This piece closes an LC fibre-optic plug and carries its thumb release. Sizes in mm behind the nose face; heights from the fibre axis.

- Housing: chamber 3.14 square at 11.1, 3.19 at 14, corners 0.7. Then two side cheeks to 19.2, 3.19–3.28 apart, with windows from 15.55 to 18.0, 2.3 high.
- Spring, 2.8 outside, and the ferrule holder's 1.85 tail bear at 11.1. A 1.3 tube slides inside, back to 15.6.
- Latch: tip at 13.3, 5.85 high, 2.3 wide. Press it down to the housing's top at 2.24; don't let it snag cords.
- Brass crimp post: 2.5 diameter from 19.6, bore 1.2, grooves 2.2 at 20.9 and 21.9.
- Boot: starts at 20, bore 3.7, inner groove 4.3 around 21.85.
- Clip bar: underside at 3.085, from 18.5; hook 1.28 off axis.
- Loads: 50 N back, 9.7 N sideways at 26.6, thumb 10 N.
- V-0; 800,000 a year.

One PA6 V0 moulding does it all: nylon bends far enough for a trigger, and it can be moulded round the post, so that plastic fills the two grooves and holds the 50 N.

A spigot, 0.03 mm clear a side, runs 2.9 mm into the closed chamber and takes the sideways pull: 9.7 N × 12.6 mm gives 28 MPa at its root. Without it the cheeks would be prised apart. Ramped lugs, 1.7 high, click into the windows.

The trigger is a stiff arch, 0.9 thick with three thumb ribs, on a C-shaped bow of about 0.5 that does the bending. Its tongue lies over the latch's tip, so cords slide past. After 0.7 mm the arch's leg lands on a foot, which protects the bow from a hard thumb.

Behind, a 3.9 seat with a 4.5 bead keeps the boot on, and a 2.6 wide heel meets the clip's bar. The trigger's profile is open from side to side, so two side halves form it.

CAD program (FreeCAD, mm):

```python
"""Rear body."""

import math

import FreeCAD as App
import Part
from FreeCAD import Vector

FRAME = 4.47
BEAM_W = 2.3
HALF = FRAME / 2
PLAY, DRAFT, EDGE = 0.1, 0.5, 0.3  # PLAY is a side, at moulded faces
FLANGE_END = 6
SPRING_L = 5.1
SPIGOT_X = FLANGE_END + SPRING_L
HOUSING_L, NECK_D, BOOT_X = 19.2, 4.3, 20
ROOM, ROOM_R, CHEEK_X = 3.05, 0.7, 14  # spring chamber, and the two springy cheeks behind it
SPIGOT_FIT, SPIGOT_LEAD = 0.03, 0.15  # the spigot sits closely in the closed chamber, which takes a side pull
WINDOW_X = 15.55
WINDOW_L = 2.45
LUG = 0.4
LUG_H = 1.7
LUG_LAND = 0.7
LUG_RAMP = 0.8
OVERTRAVEL = 0.2  # the housing goes so far past its lugs to click, and the spring pushes it back
SEAT_D, SEAT_END, BEAD_X, BEAD_LAND, BEAD_RAMP, BEAD_H, REAR_BORE = 3.9, 23, 21.2, 0.4, 0.45, 0.3, 1.6
TRIGGER_BACK, ARCH_X, ARCH_R, ARCH_ARC, RIB_R, RIB_ANGLES = 18.4, 14.5, 2.1, 135, 0.2, (58, 76, 94)
ARCH_Z, ARCH_T, BOW_Z, BOW_R, BOW_T, BOW_TAPER = 6, 0.9, 4.4, 2, 0.5, 0.05
FOOT_L, LEG_T, LEG_GAP = 1.3, 0.65, 0.7  # the arch's leg lands on the foot and carries a hard thumb
TONGUE_TIP, TONGUE_T = Vector(11.6, 0, 5.95), 0.7  # it lies over the latch, and follows it into the adapter's slot
BOW_X = TRIGGER_BACK - BOW_R
FOOT_X = ARCH_X + ARCH_R - ARCH_T
POST_X, POST_L, POST_D = 19.6, 7, 2.5
GROOVE_W, GROOVE_D, GROOVE_PITCH = 0.5, 2.2, 1
GROOVES = {"anchor": (20.9, 2), "yarn": (23.4, 3)}  # where each row starts, and its count
BAR_X = 18.5
TAB_T = 0.7
HEEL_W = 2.6
PINCH = 0.05
BAR_RISE = 0.2  # the clip's bar lies so far above the clip's tabs, which are TAB_T thick and rest on the housing
AXIS_Z = HALF - PINCH + TAB_T
BAR_Z = AXIS_Z + BAR_RISE


def ring(corners):
    """Solid of revolution about the fibre's axis, from (x, diameter) corners."""
    points = [Vector(x, d / 2, 0) for x, d in corners]
    face = Part.Face(Part.makePolygon(points + points[:1]))
    return face.revolve(Vector(0, 0, 0), Vector(1, 0, 0), 360)


def arch(r, angle):
    """A point at the radius r about the centre of the trigger's arch."""
    return Vector(ARCH_X + r * math.cos(math.radians(angle)), 0, ARCH_Z + r * math.sin(math.radians(angle)))


def room(x):
    """Width of the housing's drafted chamber at x."""
    return ROOM + 2 * (x - FLANGE_END) * math.tan(math.radians(DRAFT))


def bead(d):
    """Corners of the bead that keeps the boot on, over the diameter d. Both flanks are ramps, so that the boot strips off its core."""
    crest = BEAD_X + BEAD_RAMP
    return [(crest + BEAD_LAND + BEAD_RAMP, d), (crest + BEAD_LAND, d + 2 * BEAD_H), (crest, d + 2 * BEAD_H), (BEAD_X, d)]


def wedge_x(x0, width0, height0, x1, width1, height1):
    """Block along the fibre's axis that tapers between two rectangles."""
    wedge = Part.makeWedge(
        -width0 / 2, x0, -height0 / 2, -height1 / 2, -width1 / 2,
        width0 / 2, x1, height0 / 2, height1 / 2, width1 / 2,
    )
    return wedge.rotated(Vector(0, 0, 0), Vector(0, 0, 1), -90)


def plate(edges, width):
    """Plate of the given width, centred on the XZ plane, from the edges of its outline there."""
    face = Part.Face(Part.Wire(edges))
    face.translate(Vector(0, -width / 2, 0))
    return face.extrude(Vector(0, width, 0))


def make_trigger():
    # inside of the bow, which thins toward its top
    eye = Part.makeCylinder(
        BOW_R - BOW_T, 2 * FRAME, Vector(BOW_X, FRAME, BOW_Z + BOW_TAPER), Vector(0, -1, 0)
    )
    eye = eye.cut(
        Part.makeBox(
            2 * BOW_R, 2 * FRAME, 2 * BOW_R,
            Vector(FOOT_X + LEG_T - 2 * BOW_R, -FRAME, BOW_Z + BOW_TAPER - BOW_R),
        )
    )
    eye = eye.makeFillet(EDGE, [e for e in eye.Edges if e.BoundBox.YLength > FRAME])

    # foot, rooted in the block between the cheeks, and the arch over it
    foot = Part.makePolygon([
        Vector(FOOT_X, 0, ARCH_Z),
        Vector(FOOT_X, 0, ROOM / 2),
        Vector(FOOT_X + FOOT_L, 0, ROOM / 2),
        Vector(FOOT_X + FOOT_L, 0, BOW_Z),
        Vector(ARCH_X + ARCH_R, 0, BOW_Z),
        Vector(ARCH_X + ARCH_R, 0, ARCH_Z),
    ])
    inner = ARCH_R - ARCH_T
    arch_end = arch(ARCH_R - ARCH_T / 2, ARCH_ARC)
    round_end = arch_end + arch(ARCH_T / 2, ARCH_ARC + 90) - arch(0, 0)
    leg = plate(
        foot.Edges + [
            Part.Arc(arch(ARCH_R, 0), arch(ARCH_R, ARCH_ARC / 2), arch(ARCH_R, ARCH_ARC)).toShape(),
            Part.Arc(arch(ARCH_R, ARCH_ARC), round_end, arch(inner, ARCH_ARC)).toShape(),
            Part.Arc(arch(inner, ARCH_ARC), arch(inner, ARCH_ARC / 2), arch(inner, 0)).toShape(),
        ],
        FRAME,
    )

    bottom, top = Vector(BOW_X, 0, BOW_Z - BOW_R), Vector(BOW_X, 0, BOW_Z + BOW_R)
    bow = plate(
        [
            Part.Arc(bottom, Vector(TRIGGER_BACK, 0, BOW_Z), top).toShape(),
            Part.LineSegment(top, bottom).toShape(),
        ],
        FRAME,
    )

    trigger = leg.fuse(bow).removeSplitter()
    bow_ends = [
        min(trigger.Edges, key=lambda e: e.CenterOfMass.distanceToPoint(point))
        for point in (
            Vector(FOOT_X + FOOT_L, 0, BOW_Z - BOW_R),
            Vector(ARCH_X + ARCH_R, 0, BOW_Z + BOW_R),
        )
    ]
    trigger = trigger.makeFillet(EDGE, bow_ends)

    # gap between leg and foot
    gap = Part.makeBox(BOW_R, 2 * FRAME, LEG_GAP, Vector(BOW_X - BOW_R, -FRAME, BOW_Z - LEG_GAP))
    trigger = trigger.cut(gap)

    # thumb ribs
    for angle in RIB_ANGLES:
        start = arch(ARCH_R - RIB_R / 4, angle) + Vector(0, HALF, 0)
        trigger = trigger.fuse(Part.makeCylinder(RIB_R, FRAME, start, Vector(0, -1, 0)))

    trigger = trigger.cut(eye)

    # clear of the cheeks
    for y in (-1.5 * ROOM, 0.5 * ROOM):
        cheek = Part.makeBox(2 * FRAME, ROOM, 2 * (HALF + PLAY), Vector(BOW_X - FRAME, y, -HALF - PLAY))
        trigger = trigger.cut(cheek)

    along = (arch_end - TONGUE_TIP).normalize() * (TONGUE_T / 2)
    across = along.cross(Vector(0, 1, 0))
    tongue = plate(
        [
            Part.Arc(TONGUE_TIP + across, TONGUE_TIP - along, TONGUE_TIP - across).toShape(),
            Part.LineSegment(TONGUE_TIP - across, arch_end - across).toShape(),
            Part.Arc(arch_end - across, arch_end + along, arch_end + across).toShape(),
            Part.LineSegment(arch_end + across, TONGUE_TIP + across).toShape(),
        ],
        BEAM_W,
    )
    return trigger.fuse(tongue)


def make_rear_bore():
    length = POST_X - SPIGOT_X
    end_r = REAR_BORE / 2 - length * math.tan(math.radians(DRAFT))
    return Part.makeCone(REAR_BORE / 2, end_r, length, Vector(SPIGOT_X, 0, 0), Vector(1, 0, 0))


def make_crimp_post():
    post = Part.makeCylinder(POST_D / 2, POST_L, Vector(POST_X, 0, 0), Vector(1, 0, 0))
    # two grooves hold the pull in the plastic, and the land before them is knurled against turning; three take the aramid yarn
    for start, count in GROOVES.values():
        for i in range(count):
            x = start + i * GROOVE_PITCH
            groove = ring([(x, GROOVE_D), (x + GROOVE_W, GROOVE_D), (x + GROOVE_W, 2 * POST_D), (x, 2 * POST_D)])
            post = post.cut(groove)
    return post


catch, neck = WINDOW_X + WINDOW_L, HOUSING_L + OVERTRAVEL
side, land = room(catch) / 2, catch - LUG_LAND

# spigot
front_w, neck_w = room(SPIGOT_X) - 2 * SPIGOT_FIT, room(neck) - 2 * SPIGOT_FIT
body = wedge_x(SPIGOT_X, front_w, front_w, neck, neck_w, neck_w)
body = body.makeFillet(ROOM_R, [e for e in body.Edges if e.BoundBox.XLength > 1])
front = min(body.Faces, key=lambda f: f.CenterOfMass.x)
body = body.makeChamfer(SPIGOT_LEAD, front.Edges)

# block between the cheeks
block_x = CHEEK_X + EDGE + OVERTRAVEL
body = body.fuse(wedge_x(block_x, room(block_x) - 2 * SPIGOT_FIT, FRAME, neck, neck_w, FRAME))

body = body.fuse(make_trigger())

# heel, on which the clip's bar presses and hooks
heel = Part.makeBox(BOOT_X - PLAY - BAR_X, HEEL_W, BAR_Z + PINCH, Vector(BAR_X, -HEEL_W / 2, 0))
body = body.fuse(heel)

# two ramped lugs
lug = [(catch, side + LUG), (land, side + LUG), (land - LUG_RAMP, side - PLAY)]
corners = [Vector(x, y, -LUG_H / 2) for x, y in lug + [(x, -y) for x, y in reversed(lug)]]
lugs = Part.Face(Part.makePolygon(corners + corners[:1])).extrude(Vector(0, 0, LUG_H))
body = body.fuse(lugs)

body = body.fuse(
    ring([(neck, 0), (SEAT_END, 0), (SEAT_END, SEAT_D - 2 * BEAD_H), (SEAT_END - BEAD_H, SEAT_D),
          *bead(SEAT_D), (BOOT_X, SEAT_D), (BOOT_X, NECK_D), (neck, NECK_D)])
)
body = body.cut(make_rear_bore()).cut(make_crimp_post())

result = body.removeSplitter()
Part.show(result)
```
